The light curtain's two upright bars stand against the front faces of the guard posts, and each end of a bar needs a bracket. All four brackets should be the same.

The bar is 34 mm wide and 30 mm deep, with its back on the post. Its end face has two M3 threads, 16 mm apart across the width and 15 mm in front of the post. A 5 mm lead leaves the lower end between them. The post is 40 mm wide with a slot down its middle, which takes an M5 slot nut at any height. The screw should sit 26 mm beyond the bar's end.

A bar weighs 0.45 kg. Somebody will lean an 8 kg part on it, so allow 40 N along the bar for each bracket. Indoor use, 160 a year.

One face is on the post and the other on the bar's end, at right angles, so a single bend does it. The bracket is laser cut from 2 mm galvanised sheet, which needs no paint afterwards.

The leg on the bar's end works as a short cantilever. With 40 N at 15 mm and a section 30 mm wide and 2 mm thick, the stress is 600 / 20 = 30 MPa, well within what the sheet takes.

At 30 mm wide it stays inside both the bar and the post. The end leg is 28 mm high, so it doesn't show past the 30 mm deep bar. The post leg runs 10 mm past its M5 hole.

A 7 mm hole between the two M3 holes lets the lead out. The upper brackets have it too, which keeps all four the same.

CAD program (CadQuery, mm):

```python
"""Curtain bracket. One leg lies on the post (z = 0), the other on the bar's end (y = 0)."""

import cadquery as cq

BOTH = (-1, 1)
CLEAR = {3: 3.4, 4: 4.5, 5: 5.5, 6: 6.6, 8: 9, 10: 11, 16: 17.5}
CURTAIN_SECTION = (34, 30)
CURTAIN_BRACKET_T, CURTAIN_SCREW = 2, 26  # from the bar's end to the screw in the post

t, d = CURTAIN_BRACKET_T, CURTAIN_SECTION[1]

# every bend has an inside radius of one thickness
bracket = (
    cq.Workplane("YZ", origin=(-15, 0, 0))
    .moveTo(2 * t, 0)
    .lineTo(CURTAIN_SCREW + 10, 0)
    .lineTo(CURTAIN_SCREW + 10, t)
    .lineTo(2 * t, t)
    .tangentArcPoint((t, 2 * t), relative=False)
    .lineTo(t, d - 2)
    .lineTo(0, d - 2)
    .lineTo(0, 2 * t)
    .tangentArcPoint((2 * t, 0), relative=False)
    .close()
    .extrude(30)
)

bracket = (
    bracket.copyWorkplane(cq.Workplane("XY"))
    .moveTo(0, CURTAIN_SCREW)
    .circle(CLEAR[5] / 2)
    .cutBlind(t)
)

bracket = (
    bracket.copyWorkplane(cq.Workplane("XZ"))
    .pushPoints([(s * 8, d / 2) for s in BOTH])
    .circle(CLEAR[3] / 2)
    .cutBlind(-t)
)

bracket = (
    bracket.copyWorkplane(cq.Workplane("XZ"))
    .moveTo(0, d / 2)
    .circle(7 / 2)
    .cutBlind(-t)
)

result = bracket
```
